This part closes the open underside of a robot's turning gearbox housing and carries its main bearing; 1,000 are needed a year. Heights are measured down from the joint face. The housing's rim is 20 mm wide and 357 × 264 mm over all. On the turning axis sit a bearing of 180 mm outside diameter, 25 wide with a 0.5 shim, and below it a 170 × 12 oil seal, both round a fixed post, 120 mm across in the bearing and 140 in the seal. A 42 mm eccentric bearing bush, its seat 117 mm behind the axis and 0.2 mm to the left, sits 16.25 deep, and its 15 mm stem passes out through a 5.75 mm wall to a nut. A fixed 20 mm pin at 198 mm radius, straight ahead at zero, its top 20 mm down, must stop the rotation near 170° each way, at 3.5 kN from the drive and 6.4 kN in an overrun, which bends the pin, through 6 mm rubber pads. The bearing passes on about 2 kN·m of tilting moment. The housing holds oil. Near the axis there is room for 60 mm. A cast mark on the fixed base, 116 mm to the right of the axis, shows the zero position.

The cover has to hold a bearing true, keep oil in and take a blow from the stop pin. I cast it in iron, in sand: the neck, plate and stop lug come in one piece, and iron grows with heat much like the steel bearing. Walls have 1.5° of draft, and the joint face 3 mm of stock; the seats of screws, plug and nut have 2 mm, and the bores for bearing and seal 7 to 14 mm a side; the bush's seat is cut from the solid.

The neck is 216 mm across, which leaves about 18 mm round the bearing, but only 117 − 21 − 90 = 6 mm beside the bush's seat, and ends 56 mm down. Twelve M6 threads on a 195 mm circle take a clamp ring over the bearing. At 2 kN·m the most loaded one sees 4 × 2,000 / (12 × 0.195) = 3.4 kN.

The lug is 30 mm wide and reaches 42 mm down, so it overlaps the pin by 22 mm. With pad and pin it stops the turn 31 mm short of centre, at 171°. An overrun's 6.4 kN acts about 20 mm below the plate and bends the lug's foot, 38 × 30 mm, with 6,400 × 20 / (38 × 30² / 6) = 22 MPa, which is little for iron. The plate beside the lug is only 11 mm thick and sees more: taken to the middle of the plate, with half the moment on each side and no more than the lug's 38 mm bearing it, 6,400 × 25.5 / 2 / (38 × 11² / 6) = 106 MPa, about half of what a grey iron of 200 MPa bears. In sharp inside corners where lug and neck meet the plate, iron could tear as it cools or crack under blows, so both have 5 mm fillets round the foot. The neck's fillet stays 1.8 mm clear of the nearest screw's seat, and the lug's passes 4 mm above the pin. Beyond the lug's outer end less than 4 mm of the plate is flat, so there the fillet is cut short, with a step of under 1 mm. Eleven holes for M8 screws follow the rim, two reamed dowel holes fix the bearing's place, and a threaded drain goes through the plate.

The part in CadQuery (millimetres):

```python
"""Waist cover, the right way up: the joint face is at z = 168, the turning axis is the z axis, x points forward and y to the left."""

import math
import cadquery as cq

STOCK, DRAFT, LEAD_IN = 3, 1.5, 0.5  # machining stock and draft of castings; chamfer of seats; the joint face's outer edge is drawn sharp, and is to be broken by as much
THROW = 0.2
MAIN_GEAR, MAIN_PINION = dict(module=1.5, count=144), dict(module=1.5, count=12)  # the last gear stage, 12 to 1; its centre distance places the bush
SHIM = 0.5  # shims are drawn at their middle size, and chosen from 0.2 to 0.8 on assembly
CLEAR = {8: 9, 15: 17}


def centres(a, b):
    return a["module"] * (a["count"] + b["count"]) / 2


def polar(r, angle, about=(0, 0)):
    return about[0] + r * math.cos(math.radians(angle)), about[1] + r * math.sin(math.radians(angle))


def oblong(u0, u1, v0, v1, r):
    return [(u1 - r, v1 - r, r), (u0 + r, v1 - r, r), (u0 + r, v0 + r, r), (u1 - r, v0 + r, r)]


def prism(arcs, start, end, draft=0):
    """An outline extruded along z, with draft; it runs anticlockwise round the arcs (x, y, r) and their tangents, and r is 0 at a corner."""
    runs = []
    for (u0, v0, r0), (u1, v1, r1) in zip(arcs, arcs[1:] + arcs[:1]):
        normal = math.degrees(math.atan2(v1 - v0, u1 - u0) - math.acos((r0 - r1) / math.hypot(u1 - u0, v1 - v0)))
        runs.append((polar(r0, normal, (u0, v0)), polar(r1, normal, (u1, v1)), normal))
    outline = cq.Workplane("XY", origin=(0, 0, start)).moveTo(*runs[-1][1])
    for (u, v, r), before, after in zip(arcs, runs[-1:] + runs, runs):
        if r:
            turn = (after[2] - before[2]) % 360
            outline = outline.threePointArc(polar(r, before[2] + turn / 2, (u, v)), after[0])
        outline = outline.lineTo(*after[1])
    return outline.close().extrude(end - start, taper=draft)


def boss(d, start, end, at, draft, edge):
    """A round boss that hangs down, with its far edge rounded."""
    piece = cq.Workplane("XY", origin=(*at, start)).circle(d / 2).extrude(end - start, taper=draft)
    return piece.faces("<Z").edges().fillet(edge)


def revolved(points):
    """A section of (diameter, z) points, revolved about z."""
    return cq.Workplane("XZ").polyline([(d / 2, z) for d, z in points]).close().revolve(360, (0, 0, 0), (0, 1, 0))


DRILL_POINT = math.tan(math.radians(20)) / 2  # length of a drill's point, in diameters

IDLER_BUSH = dict(d=42, floor=4, wall=5.75, stem=15)

STOP_PIN_X = 198
WAIST_MARK = (0, -116)
IDLER_BEARING = (15, 35, 11.75)
IDLER_SEAT = IDLER_BEARING[2] + SHIM
IDLER_NUT, NUT_FACE_D = IDLER_BUSH["floor"] + IDLER_BUSH["wall"], 30  # from the floor of a bush's bore to its nut, and the spot face that takes the nut's socket
IDLER_U = centres(MAIN_GEAR, MAIN_PINION)
WAIST_FACE = 168  # joint of the gearbox housing and its bottom cover
WAIST_BEARING = (120, 180, 25)
WAIST_SEAL = (140, 170, 12)
NECK_D = 216
NECK_Z = 112
WAIST_PLATE_Z = 157
WAIST_SEAL_Z = 120
WAIST_BEARING_Z = WAIST_FACE - SHIM - WAIST_BEARING[2]
WAIST_SCREW_SEAT = WAIST_PLATE_Z + 2
WAIST_IDLER, WAIST_BUSH = (-IDLER_U, 0), (-IDLER_U, THROW)
WAIST_PLAN = [(115, 0, 22), (114, 20, 22), (89, 110, 22), (-180, 102, 30), (-198, 0, 22), (-192, -55, 22), (-134, -110, 22), (96, -110, 22), (112, -68, 22)]
WAIST_SCREWS = [(125, -45), (117, 55), (91, 122), (0, 122), (-90, 122), (-192, 116), (-207, 35), (-203, -55), (-134, -121), (-15, -122), (100, -121)]
WAIST_DOWELS = [(45, 122), (-75, -122)]
STOP_LUG = oblong(-STOP_PIN_X - 16, -STOP_PIN_X + 22, -15, 15, 4)
STOP_LUG_Z, WAIST_DRAIN, WAIST_NUT_Z = 126, (-150, -62), WAIST_FACE - IDLER_SEAT - IDLER_NUT
FOOT_FILLET, EDGE_ROOM = 5, 3  # cast fillets of neck and lug, and how far they stay inside the plate's outline, clear of its rounded edge


def round_foot(piece):
    """A cast fillet where the piece's neck or lug stands on the plate's underside."""
    underside = piece.faces("|Z").filter(lambda f: abs(f.Center().z - WAIST_PLATE_Z) < 0.1).val()
    return piece.newObject(underside.innerWires()[0].Edges()).fillet(FOOT_FILLET)


def stop_lug():
    """The lug on a patch of the plate; its foot is rounded, and then cut back from the plate's edge."""
    patch = cq.Workplane("XY", origin=(-STOP_PIN_X, 0, WAIST_PLATE_Z)).rect(64, 60).extrude(WAIST_FACE - 5 - WAIST_PLATE_Z)
    lug = round_foot(patch.union(prism(STOP_LUG, WAIST_FACE - 5, STOP_LUG_Z, DRAFT)))
    return lug.intersect(prism([(u, v, r - EDGE_ROOM) for u, v, r in WAIST_PLAN], WAIST_FACE, NECK_Z))


def pointer():
    """A cast witness rib; its edge faces its mate on the next link when the axis is at zero."""
    x, y = WAIST_MARK
    return prism([(x, y + 1, 1), (x + 8, y + 14, 0), (x - 8, y + 14, 0)], WAIST_PLATE_Z + 1, NECK_Z + 1, DRAFT / 2)


def waist_cover_body():
    top = WAIST_FACE + STOCK
    body = prism(WAIST_PLAN, top, WAIST_PLATE_Z, DRAFT).faces("<Z").edges().fillet(2)
    body = body.union(boss(NECK_D, WAIST_FACE - 5, NECK_Z, (0, 0), DRAFT, 4))
    body = round_foot(body)  # while the neck stands alone on the plate
    return (
        body.union(boss(56, WAIST_FACE - 5, WAIST_NUT_Z - 2, WAIST_IDLER, 3, 4))
        .union(stop_lug())
        .union(pointer())
        .cut(revolved([(0, NECK_Z), (156, NECK_Z), (152, top), (0, top)]))
    )


# joint face
cover = waist_cover_body().cut(cq.Workplane("XY", origin=(0, 0, WAIST_FACE)).rect(1800, 1800).extrude(20))

# seats of the bearing and the seal, with their lead-ins
bearing_d, seal_d = WAIST_BEARING[1], WAIST_SEAL[1]
cover = cover.cut(revolved([
    (0, WAIST_FACE), (bearing_d + 2 * LEAD_IN, WAIST_FACE), (bearing_d, WAIST_FACE - LEAD_IN), (bearing_d, WAIST_BEARING_Z),
    (seal_d + 2 * LEAD_IN, WAIST_BEARING_Z), (seal_d, WAIST_BEARING_Z - LEAD_IN), (seal_d, WAIST_SEAL_Z), (0, WAIST_SEAL_Z),
]))

# seat of the eccentric bush, the hole for its stem, and the spot face of its nut
bush_d, stem_d = IDLER_BUSH["d"], CLEAR[IDLER_BUSH["stem"]]
bush_back = WAIST_FACE - IDLER_SEAT - IDLER_BUSH["floor"]
bush_seat = revolved([
    (0, WAIST_FACE), (bush_d + 2 * LEAD_IN, WAIST_FACE), (bush_d, WAIST_FACE - LEAD_IN), (bush_d, bush_back),
    (stem_d, bush_back), (stem_d, WAIST_NUT_Z), (NUT_FACE_D, WAIST_NUT_Z), (NUT_FACE_D, NECK_Z - 1), (0, NECK_Z - 1),
])
cover = cover.cut(bush_seat.translate((*WAIST_BUSH, 0)))

# screws, dowels and oil drain, through the plate
through = WAIST_FACE - WAIST_PLATE_Z + 1
cover = (
    cover.faces(">Z").workplane(origin=(0, 0, WAIST_FACE))
    .pushPoints(WAIST_SCREWS).hole(CLEAR[8], through)
    .pushPoints(WAIST_DOWELS).hole(8, through)
    .pushPoints([WAIST_DRAIN]).hole(12, through)
)

# M6 clamp screws, 14 deep
clamp_screw = revolved([
    (0, WAIST_FACE), (6, WAIST_FACE), (6, WAIST_FACE - 14), (5, WAIST_FACE - 14),
    (5, WAIST_FACE - 16.5), (0, WAIST_FACE - 16.5 - DRILL_POINT * 5),
]).val()
cover = cover.cut(cq.Workplane("XY").polarArray(195 / 2, 15, 360, 12).eachpoint(lambda loc: clamp_screw.moved(loc)))

# spot faces on the underside
below = cq.Workplane("XY", origin=(0, 0, WAIST_SCREW_SEAT - 3))
cover = cover.cut(below.pushPoints(WAIST_SCREWS).circle(15 / 2).extrude(3))
cover = cover.cut(cq.Workplane("XY", origin=(*WAIST_DRAIN, WAIST_SCREW_SEAT - 3)).circle(21 / 2).extrude(3))

result = cover
```
